Design the bell crank that turns a finger's pull into the bending of a toy thumb. It turns through about 58 degrees on a fixed 2 mm steel pin, the datum. A flat acetal paddle pushes it rearward 19.9 mm below the pin, with up to 50 N. It must pull down a link 8.3 mm ahead of the pin; that link's eye is 4 mm wide, 5.6 mm in diameter, and turns on a 2 mm pin 8 mm long, whose knurled end stands 2.15 mm across. The eye's middle lies 7.1 mm to the side of the paddle's contact, because a 3 mm shaft crosses close beside the toe. There is no grease, and 50,000 are needed each year.

The arms are given, so the link sees 50 x 19.9 / 8.3 = 120 N. The crank has two levels side by side: the toe's arm, 4.4 mm thick, and the nose, which starts where the arm ends. The mould parts between them, and a side core forms the slot in the nose.

The toe ends in a 4 mm round, so it rolls and slides on the paddle as the crank turns. Its arm widens from there to 7 mm at the hub. Two thirds of the way up it is 5.5 mm deep and sees 50 x 13 / (4.4 x 5.5^2 / 6) = 29 MPa. Acetal yields at about 65 and runs dry on the steel pin. But the paddle is acetal too, and without grease acetal wears and squeaks on itself. The crank must therefore be moulded in PBT, which runs dry on both and yields at about 55, still nearly twice the 29 MPa.

The nose is a fork with a 4.4 mm gap, so the link's eye has 0.2 mm on each side. Its pin is pressed into the fork, while the hub's bore is 2.1 mm and turns freely.

CAD program (build123d, mm):

```python
"""Thumb rocker. A bell crank about its origin: the toe points down, the forked nose forward. x runs along the pin, from above the 3 mm shaft's axis."""

import math
from build123d import *

DRAFT = 0.6
PLAY = 0.2
PIN = 2
ROCKER_HUB = 6.2
TOE_REACH, TOE_D, TOE_KNEE, TOE_X = 19.9, 4, (-3.6, -13.7), (-6.6, -2.2)
NOSE_REACH = 8.3
NOSE_D = 5.6
NOSE_X = -11.5
NOSE_GAP = 4.4
NOSE_PIN = 8
SIDE = Plane.YZ
FAR = 30  # past the outside of the crank


def slope(angle):
    return math.tan(math.radians(angle))


def box(u0, u1, v0, v1):
    return [(u0, v0), (u1, v0), (u1, v1), (u0, v1)]


def grown(points, by):
    """The outline with every side moved outward. A third number on a corner is its radius."""
    corners = [Vector(*p[:2]) for p in points]
    turn = math.copysign(1, sum(a.cross(b).Z for a, b in zip(corners, corners[1:] + corners[:1])))
    out = []
    for k, corner in enumerate(corners):
        into, onward = (corner - corners[k - 1]).normalized(), (corners[(k + 1) % len(corners)] - corner).normalized()
        new = corner + Vector(into.Y + onward.Y, -into.X - onward.X) * (turn * by / (1 + into.dot(onward)))
        radius = [max(r + by * turn * math.copysign(1, into.cross(onward).Z), 0.2) for r in points[k][2:]]
        out.append((new.X, new.Y, *radius))
    return out


def outline(plane, points):
    with BuildSketch(plane) as sketch:
        Polygon(*[p[:2] for p in points], align=None)
        for u, v, radius in (p for p in points if len(p) > 2):
            fillet(sketch.vertices().sort_by_distance((u, v, 0))[0], radius)
    return sketch.sketch.face()


def disc(plane, at, d):
    with BuildSketch(plane) as sketch:
        with Locations(at):
            Circle(d / 2)
    return sketch.sketch.face()


def tapered_bar(*ends):
    """Two circles, each given as centre and diameter, and the tangents between them."""
    (a, da), (b, db) = ((Vector(at), d) for at, d in ends)
    spread = math.degrees(math.acos((da - db) / 2 / (b - a).length))
    left, right = ((b - a).normalized().rotate(Axis.Z, way * spread) / 2 for way in (1, -1))
    with BuildSketch(mode=Mode.PRIVATE) as sketch:
        with BuildLine():
            Line(a + right * da, b + right * db)
            ThreePointArc(b + right * db, b + (b - a).normalized() * db / 2, b + left * db)
            Line(b + left * db, a + left * da)
            ThreePointArc(a + left * da, a - (b - a).normalized() * da / 2, a + right * da)
        make_face()
    return sketch.sketch.face()


def pad(plane, points, start, end, draft=DRAFT, mode=Mode.ADD):
    """An outline drawn out along the plane's normal. It narrows from start to end, or widens with a negative draft."""
    return loft([outline(plane.offset(start), points), outline(plane.offset(end), grown(points, -abs(end - start) * slope(draft)))], ruled=True, mode=mode)


def post(plane, at, d, start, end, draft=DRAFT, mode=Mode.ADD):
    """A round boss, peg or hole, drafted like a pad."""
    return loft([disc(plane.offset(start), at, d), disc(plane.offset(end), at, d - 2 * abs(end - start) * slope(draft))], ruled=True, mode=mode)


def bore(plane, at, d, start, end, draft=0.5):
    """A cored hole, d across at start and widening toward end."""
    post(plane, at, d, start, end, -draft, Mode.SUBTRACT)


NOSE_OUT = NOSE_X - NOSE_PIN / 2 - PLAY


def nose_slot():
    return pad(SIDE, box(ROCKER_HUB / 2 + 1, 2 * FAR, -NOSE_D, NOSE_D), NOSE_X - NOSE_GAP / 2, NOSE_X + NOSE_GAP / 2, 0, Mode.PRIVATE)


(inner, outer), toe, nose = TOE_X, (0, -TOE_REACH), (NOSE_REACH, 0)
with BuildPart() as rocker:
    with BuildSketch(SIDE.offset(inner)):
        for ends in ((((0, 0), ROCKER_HUB + 0.8), (TOE_KNEE, TOE_D + 0.1)), ((TOE_KNEE, TOE_D + 0.1), (toe, TOE_D))):
            add(tapered_bar(*ends))
    extrude(amount=outer - inner, taper=DRAFT)
    with BuildSketch(SIDE.offset(inner)):
        add(tapered_bar(((0, 0), ROCKER_HUB), (nose, NOSE_D)))
    extrude(amount=NOSE_OUT - inner, taper=DRAFT)
    add(nose_slot(), mode=Mode.SUBTRACT)
    bore(SIDE, (0, 0), PIN + PLAY - 0.1, inner, outer)
    bore(SIDE, (0, 0), PIN + PLAY - 0.1, inner, NOSE_OUT)
    post(SIDE, nose, PIN, inner, NOSE_OUT, 0, Mode.SUBTRACT)

result = rocker.part
```
